The left ankle drive of an exoskeleton turns the foot through this arm, which hangs on the outer side of the shoe. Datums are the ankle axis and the arm's face toward the leg.

- Drive: a steel hexagon of 14.04 mm across flats, pressed in. It is stopped by a bearing ring 14 mm outboard of the face.
- The shank link's eye, 33 mm in radius, lies 11 mm outboard of the face.
- The foot's bar bears on the arm 68 mm below the axis. Four M5 screws come up through it, 14 and 27 mm outboard, at 20 and 40 mm behind the axis. As the sole height is set, they reach 10, 18 or 26 mm above the bar.
- A fixed stop block, centred 50 degrees forward of upright and 24 degrees wide, lies at 33 to 43 mm radius. Travel is 20 degrees toes up and 25 down.
- At the peak of 55 N m the ball of the foot pushes up with 400 N, 138 mm ahead of the axis and 74 mm inboard of the link's outer face, which is 23 mm outboard of the datum.
- A guard over the stop's track is held to the arm's face toward the leg by two M3 screws, 19 mm before and behind the axis.
- Five a year.

The foot's screws sit 30 mm behind the axis, so the 10 mm cheek sweeps back as it comes down. It ends in a block 36 mm long and 18 mm high that reaches outward under the link. The M5 threads run right through the block, so the same screws serve all three sole heights: the longest reach passes out of the top beside the cheek.

Above the axis the cheek has a horn and a shoulder, at 13 and 82 degrees forward. The 69 degrees between them are the stop's 24 plus 45 of travel.

The 400 N acts 56 mm inboard of the cheek's middle and bends it sideways with 22 N m. Beside the lightening pocket, where 5 mm is left, that is 22,400 / 410 = 55 MPa, and the drive's own bending adds about 23. The pressed hexagon also stretches its 22 mm boss, so I choose 7075-T6. The arm is milled from plate and the hexagon broached.

The model, in OpenSCAD:

```openscad
// Stirrup left. The origin is on the ankle axis, 23 mm outboard of the arm's face toward the leg; X points outward, Y to the rear, Z up.

$fn = 144;
eps = 0.01;

ANKLE_RANGE = [-25, 20];  // from upright
CORNER_R = 4.2;
BAR_W = 36;
INNER_BEARING_X = -9;
CHEEK_X = -23;
CHEEK_T = 10;
CHEEK_HUB_R = 28;
BOSS_D = 22;
RECESS_D = 49;
RECESS_DEPTH = 5;
HEX_AF = 14;
STOP_ANGLE = 50;
STOP_HALF = 12;
STOP_R = 43;
GUARD_SCREWS = [[-19, 0], [19, 0]];
FOOT_BAR_TOP = -68;
FOOT_BAR_Y = 30;
STIRRUP_BLOCK_H = 18;
STIRRUP_END = 10;
STIRRUP_SCREWS = [for (x = [-9, 4], y = [-10, 10]) [x, y]];  // tapped right through, beside the cheek: the same M5x50 holds by 10, 18 or 18 where it reaches 10, 18 or 26 above the foot's bar

ANKLE_SHOULDER = STOP_ANGLE + STOP_HALF + ANKLE_RANGE[1];
ANKLE_HORN = STOP_ANGLE - STOP_HALF + ANKLE_RANGE[0];
LOWER = [[BAR_W / 2, FOOT_BAR_TOP], [BAR_W / 2, -48], [42, -12]];

// [y, z] at radius r, angle degrees from +Z toward +Y.
function rim(r, angle) = [r * sin(angle), r * cos(angle)];

// A symmetric outline from its right half, given from the bottom up.
function mirrored(half) = concat(
    half,
    [for (i = [len(half) - 1 : -1 : 0]) if (half[i][0] != 0) [-half[i][0], half[i][1]]]
);

// Extrudes a (y, z) profile outward from x, square to the joint axis.
module across(x, length) {
    translate([x, 0, 0])
        rotate([90, 0, 90])
            linear_extrude(length)
                children();
}

// Rounds the outer corners, then the inner ones.
module rounded(r) {
    offset(r = -r) offset(delta = r)
        offset(r = r) offset(delta = -r)
            children();
}

// The block squares off the two corners at the bottom.
module cheek_outline() {
    rounded(CORNER_R) {
        circle(CHEEK_HUB_R);
        polygon([
            for (p = mirrored(concat(LOWER, [rim(STOP_R, ANKLE_SHOULDER), [0, 0]])))
                [p[0] + (p[1] <= LOWER[1][1] ? FOOT_BAR_Y : 0), p[1]]
        ]);
        polygon(mirrored([[0, 0], rim(STOP_R, ANKLE_HORN)]));
    }
}

// A cheek on a hexagon, with a block that reaches outward under the link.
module cheek() {
    difference() {
        union() {
            difference() {
                across(CHEEK_X, CHEEK_T)
                    cheek_outline();
                across(CHEEK_X + CHEEK_T - RECESS_DEPTH, RECESS_DEPTH + eps)
                    circle(d = RECESS_D);
            }
            across(CHEEK_X, INNER_BEARING_X - CHEEK_X)
                circle(d = BOSS_D);
            translate([CHEEK_X, FOOT_BAR_Y - BAR_W / 2, FOOT_BAR_TOP])
                cube([STIRRUP_END - CHEEK_X, BAR_W, STIRRUP_BLOCK_H]);
        }
        across(CHEEK_X - eps, INNER_BEARING_X - CHEEK_X + 2 * eps)
            circle(r = HEX_AF / 2 / cos(30), $fn = 6);
        across(CHEEK_X - eps, CHEEK_T - RECESS_DEPTH + 2 * eps)
            for (p = GUARD_SCREWS)
                translate(p) circle(d = 3);
    }
}

difference() {
    cheek();

    // lightening pocket
    across(CHEEK_X + CHEEK_T - RECESS_DEPTH, RECESS_DEPTH + eps)
        translate([FOOT_BAR_Y, -36])
            offset(r = CORNER_R)
                square(22 - 2 * CORNER_R, center = true);

    for (p = STIRRUP_SCREWS)
        translate([p[0], p[1] + FOOT_BAR_Y, FOOT_BAR_TOP - eps])
            cylinder(d = 5, h = STIRRUP_BLOCK_H + 2 * eps);
}
```
